For a figure's elbow that folds 150 degrees, we need a short link between upper arm and forearm, with a pivot at each end; the same link goes in both arms, 200 a year. The datum is the upper pivot, and the lower one is 16.6 mm below it. Both neighbours hold the link in slots 10.8 mm wide, with a 9 mm friction ring on the outer cheek. The upper arm's slot has its roof 7.7 mm above the upper pivot. The forearm's slot is hollowed to a 7 mm radius round the lower pivot, and webs in both stand 7.7 mm behind the line of the pivots. At each pivot an M3 screw from the arm's outer side must find its thread in the link, and pulls with 53 N.

A solid bar does this job: 10 mm wide, 12 mm deep and 27 mm long, in PA12. Powder printing on its side makes both eyes round and both rubbing faces flat.

Each pivot has a 4 mm hole through the full width, alike from both ends. A brass M3 insert is pressed in from the inner side, so one shape serves left and right. The front face is 5 mm from the pivots, which leaves 3 mm of nylon ahead of the hole.

The rear face is 7 mm back, so the webs catch it after 0.7 mm and stop the elbow from bending further back. The rear corners are rounded to 5 mm, to turn inside the slots. A square front corner at the lower end would be 7.2 mm from the pivot and foul the 7 mm hollow as the forearm folds. I bevel it by 1.5 x 3 mm, which brings it down to 6.3 mm.

CAD program (build123d, mm):

```python
"""Elbow link. The tongue between upper arm and forearm, with an eye at each end."""

from build123d import *

LEAD = 0.4
INSERT_D = 4
TONGUE_W = 10
LINK_L, LINK_FRONT, LINK_BACK, LINK_END, LINK_R = 16.6, 5, 7, 5.2, 5
LINK_BEVEL_Y, LINK_BEVEL_Z, LINK_EDGE = 1.5, 3, 2


def outline(points):
    """A face through the points."""
    with BuildSketch() as sketch:
        with BuildLine():
            Polyline(*points, close=True)
        make_face()
    return sketch.sketch


def turned(points):
    """A solid about z from points (radius, height)."""
    with BuildPart() as solid:
        with BuildSketch(Plane.XZ):
            add(outline(points))
        revolve(axis=Axis.Z)
    return solid.part


def pivot(y=0, z=0):
    """The middle of a bore that runs along x."""
    return Plane.YZ.shift_origin((0, y, z))


def tongue_bore(width):
    """The insert's hole through a tongue, along z; it is alike from both sides, so one piece serves both limbs."""
    r, end = INSERT_D / 2, width / 2
    return turned([(0, end), (r + LEAD, end), (r, end - LEAD), (r, LEAD - end), (r + LEAD, -end), (0, -end)])


end = -LINK_L - LINK_END
with BuildPart() as link:
    with BuildSketch(Plane.YZ) as side:
        add(outline([(LINK_BACK, LINK_END), (-LINK_FRONT, LINK_END), (-LINK_FRONT, end + LINK_BEVEL_Z), (LINK_BEVEL_Y - LINK_FRONT, end), (LINK_BACK, end)]))
        fillet(side.vertices().group_by(Axis.X)[-1], LINK_R)
        fillet(side.vertices().group_by(Axis.X)[0].sort_by(Axis.Y)[-1], LINK_EDGE)
    extrude(amount=TONGUE_W / 2, both=True)
    with Locations(pivot(), pivot(z=-LINK_L)):
        add(tongue_bore(TONGUE_W), mode=Mode.SUBTRACT)

result = link.part
```
